A toothed belt drives the reducer in a robot's elbow. Design the pulley on the reducer's shaft, which should turn 1.41 times slower than the motor.

The shaft is hollow, Ø38 outside, and cables run through it. Measured from its free end, the belt's centre line is at 15 mm and the arm's wall at 22 mm. A 3 mm wide key stands 1.2 mm proud. The belt is HTD 3M, 315 mm long and 9 mm wide. The motor's pulley has 34 teeth and one flange, on the side of the arm's wall; its axis is 95.8 mm away.

Peak torque here is 2.6 N m, reversing, at up to 3,100 rpm. The place is dry and closed. Yearly need: 300.

34 × 1.41 gives 48 teeth, whose outside diameter of 45.1 mm just goes round the Ø38 shaft. Between groove and bore 2.3 mm remain, and 0.9 mm over the keyway, or 0.8 mm where the relief beside the flange crosses it. That is the thin spot. The load is small, a belt pull of 2.6 / 0.0229 = 113 N, and a solid hub beside the teeth carries the key as well.

7075-T6 keeps the spinning mass low and is strong for such a thin rim. The blank is turned, the grooves are milled and the keyway is broached right through. Milling can't take the grooves square up to the flange: a Ø2 ball-nosed cutter would leave a rounded end in the last 1 mm, under the belt's edge. So a relief 1 mm wide is turned in the toothed part, right beside the flange, for the cutter to run out in. Its Ø42.5 lies just below the grooves' floor.

The toothed part is 10 mm wide for the 9 mm belt, relief included. Even with the belt against the flange, 8 mm of its width bear, on 25 teeth; the motor's pulley has only 16 in mesh. One Ø50 flange stands on the outer side; the motor pulley's flange guards the other edge. The Ø48 hub faces outward, where a key can reach its M4 set screw. The whole is 20 mm long, flush with the shaft's end and 2 mm off the wall.

The part in build123d (millimetres):

```python
"""Elbow pulley. z = 0 is its face toward the arm's wall; the shaft's free end lies at z = 20."""

from math import acos, atan2, cos, degrees, hypot, pi, radians, sin, tan
from typing import NamedTuple
from build123d import *

KEY_PLAY = 0.02
LEAD_IN = 0.5
PITCH = {3: 0.5, 4: 0.7, 5: 0.8, 6: 1.0, 8: 1.25, 10: 1.5, 12: 1.75, 16: 1.5, 25: 1.5}  # M16 and M25 are gland threads, EN 60423
TAP_DRILL = {3: 2.5, 4: 3.3, 5: 4.2, 6: 5.0, 8: 6.8, 10: 8.5, 12: 10.2, 16: 14.5, 25: 23.5}
CLEARANCE = {3: 3.4, 4: 4.5, 5: 5.5, 6: 6.6, 8: 9, 10: 11}
HEAD = {3: 5.5, 4: 7, 5: 8.5, 6: 10, 8: 13, 10: 16}  # ISO 4762
KEYWAY = {3: 1.4, 5: 2.3, 6: 2.8}
UP = FRONT = RIGHT = 1
DOWN = BACK = LEFT = -1


def face_y(y):
    return Plane((0, y, 0), (1, 0, 0), (0, -1, 0))


def face_z(z):
    return Plane.XY.offset(z)


def polar(r, angle, centre=(0, 0)):
    return centre[0] + r * cos(radians(angle)), centre[1] + r * sin(radians(angle))


class Holes(NamedTuple):
    """Drilled holes whose mouths lie on a plane and open toward its side `way`."""
    on: Plane
    way: int
    at: list
    d: float
    depth: float
    tap: float = 0
    tap_depth: float = 0
    kind: str = "drill"  # drill, ream, counterbore or countersink


class Seat(NamedTuple):
    """A bored H7 recess with a lead-in."""
    on: Plane
    way: int
    d: float
    depth: float
    at: tuple = (0, 0)
    lead: float = LEAD_IN


class Pocket(NamedTuple):
    on: Plane
    way: int
    at: tuple
    width: float
    height: float
    corner: float
    depth: float


class Screws(NamedTuple):
    """A screwed joint: the threads start on the plane, the heads bear `grip` off it toward `way`."""
    on: Plane
    way: int
    at: list
    d: int
    length: int
    grip: float
    standard: str = "ISO4762"

    def tapped(self, through=0):
        thread = through or round(self.length - self.grip + 1.5 * PITCH[self.d] + 0.05, 1)
        return Holes(self.on, self.way, self.at, TAP_DRILL[self.d], through or thread + 2 * PITCH[self.d], self.d, thread)

    def clear(self):
        return Holes(self.on, -self.way, self.at, CLEARANCE[self.d], self.grip)

    def sunk(self, depth):
        return Holes(self.on.offset(self.way * (self.grip + depth)), self.way, self.at, HEAD[self.d] + 1, depth, kind="counterbore")

    def countersunk(self):
        return Holes(self.on.offset(self.way * self.grip), self.way, self.at, 2.3 * self.d, 1.15 * self.d, kind="countersink")

    def at_z(self, z, way=UP):
        """The same joint in a piece's own frame."""
        return self._replace(on=face_z(z), way=way)

    def places(self):
        return [spot(self.on.offset(self.way * self.grip), self.way, p).location for p in self.at]


def spot(on, way, at=(0, 0)):
    return Plane(on.from_local_coords(at), on.x_dir, on.z_dir * way)


BELT_PITCH = 3
BELT_CORD = 0.38
GROOVE_D = 2
GROOVE_DEPTH = 1.25
RELIEF_D = 42.5  # just below the grooves' floor
RELIEF_WIDTH = 1  # beside the flange, where the grooves' cutter runs out


class Pulley(NamedTuple):
    teeth: int
    width: float
    flange: float
    hub: float
    length: float
    bore: float
    key: int
    set_screw: int = 0

    @property
    def radius(self):
        return self.teeth * BELT_PITCH / (2 * pi) - BELT_CORD


J3_PULLEY = Pulley(48, 10, 50, 48, 20, 38, 3, 4)


def set_screw(z, hub, seat, d, length):
    """A radial set screw on a hub's +y side, whose tip stands `seat` from the axis."""
    return Screws(face_y(hub / 2), LEFT, [(0, z)], d, length, seat + length - hub / 2, "ISO4026")


def pulley_screw(pulley):
    return set_screw((pulley.width + 1 + pulley.length) / 2, pulley.hub, pulley.bore / 2, pulley.set_screw, 5)


def outline(*corners):
    """A face through corners (u, v) or (u, v, radius)."""
    points, turns = [Vector(*c[:2]) for c in corners], []
    for k, (corner, p) in enumerate(zip(corners, points)):
        a, b = (points[k - 1] - p).normalized(), (points[(k + 1) % len(points)] - p).normalized()
        if len(corner) == 2:
            turns.append([p])
            continue
        half, r = acos(a.dot(b)) / 2, corner[2]
        turns.append([p + a * (r / tan(half)), p + (a + b).normalized() * (r / sin(half) - r), p + b * (r / tan(half))])
    return closed(turns)


def closed(turns):
    """Points and three-point arcs, linked by lines."""
    edges = []
    for turn, after in zip(turns, turns[1:] + turns[:1]):
        if len(turn) == 3:
            edges.append(Edge.make_three_point_arc(*turn))
        if (Vector(turn[-1]) - Vector(after[0])).length > 1e-6:
            edges.append(Edge.make_line(turn[-1], after[0]))
    face = Face(Wire(edges))
    return face if face.normal_at().Z > 0 else closed([turn[::-1] for turn in turns[::-1]])


def hull(*circles):
    """A taut band round circles (u, v, radius), given anticlockwise."""
    leave = [degrees(atan2(b[1] - a[1], b[0] - a[0]) - acos((a[2] - b[2]) / hypot(b[0] - a[0], b[1] - a[1]))) for a, b in zip(circles, circles[1:] + circles[:1])]
    return closed([[polar(c[2], leave[k - 1] + (leave[k] - leave[k - 1]) % 360 * f, c) for f in (0, 0.5, 1)] for k, c in enumerate(circles)])


def oblong(at, width, height, corner=0):
    return outline(*[(at[0] + u * width / 2, at[1] + v * height / 2, corner)[:3 if corner else 2] for u, v in ((-1, -1), (1, -1), (1, 1), (-1, 1))])


def drafted(face, height, draft, edge=0):
    """A sketch drawn up (or down) with draft, its far edge rounded."""
    solid = Solid.extrude_taper(face, (0, 0, abs(height)), draft) if draft else Solid.extrude(face, (0, 0, abs(height)))
    if edge:
        solid = solid.fillet(edge, solid.faces().sort_by(Axis.Z)[-1].edges())
    return solid if height > 0 else solid.mirror(Plane.XY)


def pad(face, on, height, draft=0, edge=0, mode=Mode.ADD):
    add(drafted(face, height, draft, edge).moved(on.location), mode=mode)


def cut(face, on, height, draft=0, edge=0):
    pad(face, on, height, draft, edge, Mode.SUBTRACT)


def turned(*profile, on=Plane.XY, mode=Mode.ADD):
    """Revolves corners (radius, height) about the plane's normal."""
    revolve(outline(*profile).moved(on.location * Plane.XZ.location), Axis(on.origin, on.z_dir), mode=mode)


def stepped(start, *steps, lead=LEAD_IN):
    """A shaft of steps (diameter, end), chamfered at both ends."""
    side, z = [], start
    for d, end in steps:
        side, z = side + [(d / 2, z), (d / 2, end)], end
    first, last = side[0][0], side[-1][0]
    turned((0, start), (first - lead, start), (first, start + lead), *side[1:-1], (last, z - lead), (last - lead, z), (0, z))


def keyway(shaft, key, start, end):
    reach = shaft / 2 + KEYWAY[key]
    cut(oblong((reach / 2, 0), reach, key + KEY_PLAY), face_z(start), end - start)


def machine(*features):
    """Cuts seats, pockets and holes."""
    for f in features:
        if isinstance(f, Seat):
            r = f.d / 2
            mouth = [(r, -f.lead), (r + f.lead, 0)] if f.lead else [(r, 0)]
            turned((0, -f.depth), (r, -f.depth), *mouth, (0, 0), on=spot(f.on, f.way, f.at), mode=Mode.SUBTRACT)
        elif isinstance(f, Pocket):
            cut(oblong(f.at, f.width, f.height, f.corner), f.on, -f.way * f.depth)
        elif f.kind == "countersink":
            add([Solid.make_cone(f.d / 2, 0, f.depth, spot(f.on, -f.way, p)) for p in f.at], mode=Mode.SUBTRACT)
        else:
            for d, depth in ((f.d, f.depth), (f.tap, f.tap_depth)):
                if d:
                    add([Solid.make_cylinder(d / 2, depth, spot(f.on, -f.way, p)) for p in f.at], mode=Mode.SUBTRACT)


def pulley_blank(p):
    with BuildPart() as part:
        stepped(0, (2 * p.radius, p.width - RELIEF_WIDTH), (RELIEF_D, p.width), (p.flange, p.width + 1), (p.hub, p.length), lead=0.3)
        machine(Seat(Plane.XY, DOWN, p.bore, p.length))
    return part.part


def groove_radius(p):
    return p.radius - GROOVE_DEPTH + GROOVE_D / 2


def through(screws, thickness):
    return screws.at_z(thickness).tapped(thickness)


p = J3_PULLEY

r = groove_radius(p)
with BuildPart() as part:
    add(pulley_blank(p))
    with PolarLocations(0, p.teeth):
        add(drafted(hull((r, 0, GROOVE_D / 2), (r + 2, 0, GROOVE_D / 2)), p.width - RELIEF_WIDTH / 2, 0), mode=Mode.SUBTRACT)  # ends in the relief
    keyway(p.bore, p.key, 0, p.length)
    if p.set_screw:
        machine(pulley_screw(p).tapped(7))

result = part.part
```
